Here is the table of a ball screw slide, 30 a year. It carries 100 kg of customer's fixture and takes 2,300 N along y. The customer drills the top himself, so nothing may stand above it.

Datum: the middle of the underside. Two risers, 70 x 176 x 16.5, lie under it at x = ±67.5. Below them are guide blocks centred at y = ±45, with M8 threads on 57 x 45. The risers locate on 6 mm dowels over each block's centre, and each has an M6 screw at its middle.

The nut's housing, 63 wide, spans y = -30 to 45 and reaches 7.5 above the datum, with a 0.5 shim on top. It has M8 threads on 34 x 42, centred on the datum, and two dowels at x = ±17, y = 0, standing 5 out. The nut's flange and screw heads continue to y = 61, up to 5.4 high.

End plates 863 apart rise 9 above the datum and stop the table. The stroke is 663.

The stops settle the length: 863 - 663 = 200. At 220 wide, the plate covers the risers with 7.5 to spare on each side.

Housing and nut stand above the underside, so a closed recess 64 x 110 and 8 deep takes them. It stops short of both ends, which leaves the striking edges whole. A 1 mm chamfer round its mouth guides the housing upright before the dowels enter.

The thickness is 20, which leaves 12 over the recess. All twenty M8 heads are sunk 8.5, half a millimetre below the top. Under the four housing screws 3.5 mm remains, backed by the housing. They clamp it and keep it from tilting, while thrust goes through the two dowels, which slide into 6.02 holes in the recess floor.

Dowels for the risers are pressed in from below. The plate is milled from 6061-T6, underside first, and anodised. The top gets no other holes, so that the customer can set his own pattern between the screws. His holes must be blind, and over the recess at most 10 deep with the drill's point, so that no chips fall on the ball screw. They must also miss eight holes that come up from below: those at y = 0, x = ±17 and ±67.5, end less than 4 under the top, and those at x = ±67.5, y = ±45 less than 7. The customer's drawing has to show this.

The part in FreeCAD (millimetres):

```python
"""Carriage plate."""

import math
import FreeCAD as App
import Part
from FreeCAD import Vector

EDGE = 0.5  # chamfer on plates and at the mouths of holes
DRILL_POINT = 140
PITCH = {2.5: 0.45, 4: 0.7, 5: 0.8, 6: 1, 8: 1.25}  # ISO 261 coarse threads
CLEARANCE = {5: 5.5, 6: 6.6, 8: 9}  # ISO 273 medium
DOWEL_L = 16
DOWEL_DEPTH = 11
DOWEL_TIGHT, DOWEL_SLIDING, DOWEL_DRILL = 5.98, 6.02, 5.8
DOWEL_SOCKET = DOWEL_L - DOWEL_DEPTH + 1  # depth of a blind hole for the free end
GRID = 45
RAIL_X = 1.5 * GRID
SINK_D = 15
BLOCK_PITCH, BLOCK_SPACING = (57, 45), 90
TABLE_W, TABLE_L, TABLE_T = 220, 200, 20
TABLE_SINK, BLOCK_SINK_D = 8.5, 14
RISER_THREAD = 12.5
RECESS_W, RECESS_L, RECESS_DEPTH, RECESS_R, RECESS_Y = 64, 110, 8, 8.5, 15  # takes the nut and its housing
RECESS_LEAD_IN = 1  # it sets the housing upright before the dowels enter
HOUSING_PITCH = (34, 42)
SIDES = (-1, 1)


def corners(pitch, about=(0, 0)):
    return [(about[0] + i * pitch[0] / 2, about[1] + j * pitch[1] / 2) for i, j in ((-1, -1), (1, -1), (1, 1), (-1, 1))]


BLOCKS = corners((2 * RAIL_X, BLOCK_SPACING))
BLOCK_HOLES = [hole for block in BLOCKS for hole in corners(BLOCK_PITCH, block)]
HOUSING_HOLES = corners(HOUSING_PITCH)
HOUSING_DOWELS = [(side * HOUSING_PITCH[0] / 2, 0) for side in SIDES]  # they pass the thrust into the carriage


def turned(*outline):
    """The solid that an outline of (radius, z) sweeps about z."""
    points = [Vector(r, 0, z) for r, z in outline]
    face = Part.Face(Part.makePolygon(points + points[:1]))
    return face.revolve(Vector(0, 0, 0), Vector(0, 0, 1), 360)


def stepped_hole(*steps, lead_in=EDGE, point=False):
    """A hole down from z = 0 in steps of (diameter, depth), with a chamfered mouth."""
    mouth = steps[0][0] / 2
    outline, top = [(0, 0), (mouth + lead_in, 0)] if lead_in else [(0, 0)], lead_in
    for diameter, depth in steps:
        outline += [(diameter / 2, -top), (diameter / 2, -depth)]
        top = depth
    cone = steps[-1][0] / 2 / math.tan(math.radians(DRILL_POINT / 2)) if point else 0
    return turned(*outline, (0, -top - cone))


def tap_drill(size, depth):
    """Diameter and depth of the core hole under a thread."""
    return round(size - PITCH[size], 1), depth + 3 * PITCH[size]


def tapped_hole(size, depth):
    return stepped_hole((size, depth), tap_drill(size, depth), lead_in=0, point=True)


def dowel_hole(diameter=DOWEL_TIGHT, depth=DOWEL_DEPTH):
    return stepped_hole((diameter, depth), (DOWEL_DRILL, depth + 1), point=True)


def plate_outline(width, height):
    x, y = width / 2, height / 2
    points = [
        Vector(-x + EDGE, -y, 0), Vector(x - EDGE, -y, 0),
        Vector(x, -y + EDGE, 0), Vector(x, y - EDGE, 0),
        Vector(x - EDGE, y, 0), Vector(-x + EDGE, y, 0),
        Vector(-x, y - EDGE, 0), Vector(-x, -y + EDGE, 0),
    ]
    return Part.Face(Part.makePolygon(points + points[:1]))


def slab(outline, thickness):
    """A plate from z = 0 with all its edges chamfered."""
    plate = outline.extrude(Vector(0, 0, thickness))
    return plate.makeChamfer(EDGE, [e for e in plate.Edges if e.BoundBox.ZLength < thickness / 2])


def from_behind(x, y, z):
    """Place of a hole or screw that enters along +z."""
    return App.Placement(Vector(x, y, z), App.Rotation(Vector(1, 0, 0), 180))


plate = slab(plate_outline(TABLE_W, TABLE_L), TABLE_T)

# the recess, then its chamfer
recess = Part.makeBox(RECESS_W, RECESS_L, RECESS_DEPTH, Vector(-RECESS_W / 2, RECESS_Y - RECESS_L / 2, 0))
recess = recess.makeFillet(RECESS_R, [e for e in recess.Edges if e.BoundBox.ZLength > RECESS_DEPTH / 2])
plate = plate.cut(recess)
rim = [e for e in plate.Edges if all(abs(v.X) < RECESS_W and abs(v.Z) < 1e-5 for v in e.Vertexes)]
plate = plate.makeChamfer(RECESS_LEAD_IN, rim)

tools = []
for holes, sink in ((BLOCK_HOLES, BLOCK_SINK_D), (HOUSING_HOLES, SINK_D)):
    hole = stepped_hole((sink, TABLE_SINK), (CLEARANCE[8], TABLE_T))
    tools += [hole.translated(Vector(x, y, TABLE_T)) for x, y in holes]
for x, y in BLOCKS:
    tools.append(dowel_hole().transformed(from_behind(x, y, 0).toMatrix()))
for side in SIDES:
    tools.append(tapped_hole(6, RISER_THREAD).transformed(from_behind(side * RAIL_X, 0, 0).toMatrix()))
for x, y in HOUSING_DOWELS:
    tools.append(dowel_hole(DOWEL_SLIDING, DOWEL_SOCKET).transformed(from_behind(x, y, RECESS_DEPTH).toMatrix()))

result = plate.cut(tools).removeSplitter()
Part.show(result)
```
